Two push keys sit on top of a pool robot, each over its own sealed switch; that makes 40,000 a year. Take z = 0 at the underside of the shell's roof, which is 2.5 mm thick. The key comes up from below through an opening of 22.5 x 14.5 mm with 5.25 mm corners, and must not come out of it. The switch's plunger is 4 mm across, stands on the opening's centre and ends at z = 3. Its spring lifts the key. The switch needs 1.2 mm of travel, and its case, at z = −2.4, may serve as the stop. Wet fingers must find the key and feel it move. Water and fine sand get in all round.

The key has to slide in a wet, sandy opening without sticking, so it is acetal, with 0.25 mm of gap on each side. The cap is 22 x 14 mm and 6 mm high. It stands 3.5 mm above the roof at rest and still 2.3 mm when pressed, so a finger can find it. Its top edge is rounded by 0.8 mm.

A flange of 25 x 17 mm keeps it in; it overlaps the opening by 1.25 mm all round. The flange is 1.2 mm thick, which leaves exactly the 1.2 mm of travel before it lands on the switch's case.

Underneath, the key is hollowed to walls of about 1.7 mm, so that it cools evenly. A central post has a 3.91 mm hole that grips the 4 mm plunger, and no other fastening is needed. It is moulded with the parting line at the flange and an edge gate.

The part in CadQuery (millimetres):

```python
"""Key. Orange key; z = 0 is the top of its flange, under the shell."""

import cadquery as cq

DRAFT = 1.0
PRESS = 0.09
KEY_W = 22
KEY_L = 14


def centred(width, depth, radius):
    """A centred rectangle with rounded corners."""
    return cq.Sketch().rect(width, depth).vertices().fillet(radius)


key = (
    cq.Workplane("XY")
    .placeSketch(centred(KEY_W, KEY_L, 5))
    .extrude(6, taper=DRAFT)
    .faces(">Z")
    .edges()
    .fillet(0.8)
)

# The "back" plane looks down along -z
flange = (
    cq.Workplane("back")
    .placeSketch(centred(KEY_W + 3, KEY_L + 3, 6.5))
    .extrude(1.2, taper=DRAFT)
)
pocket = (
    cq.Workplane("XY", origin=(0, 0, -1.2))
    .placeSketch(centred(KEY_W - 3.4, KEY_L - 3.4, 3.3))
    .extrude(5.4, taper=DRAFT)
)
post = (
    cq.Workplane("back", origin=(0, 0, 4.2))
    .circle(6.4 / 2)
    .extrude(5.4, taper=DRAFT)
)

# A hole from its mouth to its floor, with a lead-in
bore_r = (4 - PRESS) / 2
lead = 0.3
bore = (
    cq.Workplane("XZ")
    .polyline([(0, -1.2), (bore_r + lead, -1.2), (bore_r, -1.2 + lead), (bore_r, 3), (0, 3)])
    .close()
    .revolve(360, (0, 0, 0), (0, 1, 0))
)

result = key.union(flange).cut(pocket).union(post).cut(bore)
```
